Turning disc of a robot joint's holding brake. Heights in mm from the magnet's pole face.

- Carries two bonded lining rings, 63 × 46 × 0.8. Over both linings it must measure 3.0, from 3.0 to 6.0 when clamped.
- Clamp force 210 N, braking torque 4 N·m, speed 2,020 rpm when open.
- Driven by a square on the motor shaft: 30.9 across flats, corners on a 34 circle, from −2 to 5.7. It must slide by 0.2 and go on easily in assembly, when the brake's springs are still free and hold it 3.1 higher.
- Magnet and armature have a 38 bore. The fixed plate beyond the disc has a 46 bore.
- A shim 42 across turns with the shaft at 5.7.
- Dry; 1,200 a year.

With 1.6 mm of lining inside 3.0, the web can be only 1.4 mm thick. That is far too short to ride on a square, so the disc gets a hub 5.7 mm long. The hub is 36.5 mm across and reaches back through the armature into the magnet's bore.

The square hole is 31 mm across flats, with 0.1 mm of play and a 0.5 mm lead-in. Torque bears near the ends of the flats: 4/(4 × 0.0067) = about 150 N on each. Round the corners the hub wall is only 1.1 mm, so I use 7075-T6. It is turned, and the square is milled with rounded corners.

Low pilots, 45.9 mm across and 0.3 high, centre each lining for bonding. The linings are ground to thickness afterwards.

On the far side a 43 mm recess drops the hub's end to 4.7, so the disc can slide without touching the shim.

The part in CadQuery (millimetres):

```python
"""Friction disc. The carrier of the two linings.

The Z_ names are heights in the joint module, where the magnet's pole face is at 103.
The part's own z = 0 is the hub's end in the magnet's bore, at -1 from the pole face; +z points to the fixed plate.
"""

import cadquery as cq

SQUARE_D = 34
DISC_AF = 31
BRAKE_H = 11
Z_BRAKE = 92
BRAKE_GAP = 0.2
PLATE_T = 2.8
DISC_T = 3
DISC_D = 63
LINING_BORE, LINING_T, LINING_PILOT_H, LINING_PILOT_BORE = 46, 0.8, 0.3, 43  # the linings are ground to the disc's thickness once they are bonded
DISC_HUB_D, DISC_CORNER_D, DISC_CORNER, DISC_LEAD = 36.5, SQUARE_D + 0.3, 3, 0.5
Z_DISC_HUB, Z_DISC_HUB_TOP = 102, 107.7  # the hub is 3.6 on its square while the springs are still free
Z_ARMATURE = Z_BRAKE + BRAKE_H + BRAKE_GAP
Z_DISC = Z_ARMATURE + PLATE_T
Z_PLATE = Z_DISC + DISC_T


def section(origin, *corners):
    """Half section of a round piece as (radius, z) about its own origin, from (diameter, height in the module, chamfer) anticlockwise."""
    points, out = [cq.Vector(c[0] / 2, c[1] - origin) for c in corners], []
    for k, corner in enumerate(corners):
        here = points[k]
        if len(corner) > 2:
            out += [here + (points[j] - here).normalized() * corner[2] for j in (k - 1, (k + 1) % len(points))]
        else:
            out.append(here)
    return [(round(p.x, 4), round(p.y, 4)) for p in out]


DISC_PILOT_D = LINING_BORE - 0.1
Z_DISC_WEB, Z_DISC_BACK = Z_DISC + LINING_T, Z_PLATE - LINING_T
DISC = section(Z_DISC_HUB, (DISC_AF - 1, Z_DISC_HUB), (DISC_HUB_D, Z_DISC_HUB, 0.2), (DISC_HUB_D, Z_DISC_WEB - LINING_PILOT_H), (DISC_PILOT_D, Z_DISC_WEB - LINING_PILOT_H),
               (DISC_PILOT_D, Z_DISC_WEB), (DISC_D, Z_DISC_WEB), (DISC_D, Z_DISC_BACK), (DISC_PILOT_D, Z_DISC_BACK), (DISC_PILOT_D, Z_DISC_BACK + LINING_PILOT_H),
               (LINING_PILOT_BORE, Z_DISC_BACK + LINING_PILOT_H), (LINING_PILOT_BORE, Z_DISC_HUB_TOP), (DISC_AF - 1, Z_DISC_HUB_TOP))


def disc_square(height):
    return (
        cq.Workplane("XY")
        .rect(DISC_AF, DISC_AF)
        .extrude(height)
        .intersect(cq.Workplane("XY").circle(DISC_CORNER_D / 2).extrude(height))
        .edges("|Z")
        .fillet(DISC_CORNER)
    )


disc = (
    cq.Workplane("XZ")
    .polyline(DISC)
    .close()
    .revolve(360, (0, 0), (0, 1))
    .cut(disc_square(Z_DISC_HUB_TOP - Z_DISC_HUB))
)

# lead-in around the square, inside the hub's rim
rim = DISC_HUB_D / 2 - 0.5
disc = (
    disc.faces("<Z")
    .edges(cq.selectors.BoxSelector((-rim, -rim, -1), (rim, rim, 1), boundingbox=True))
    .chamfer(DISC_LEAD)
)

result = disc
```
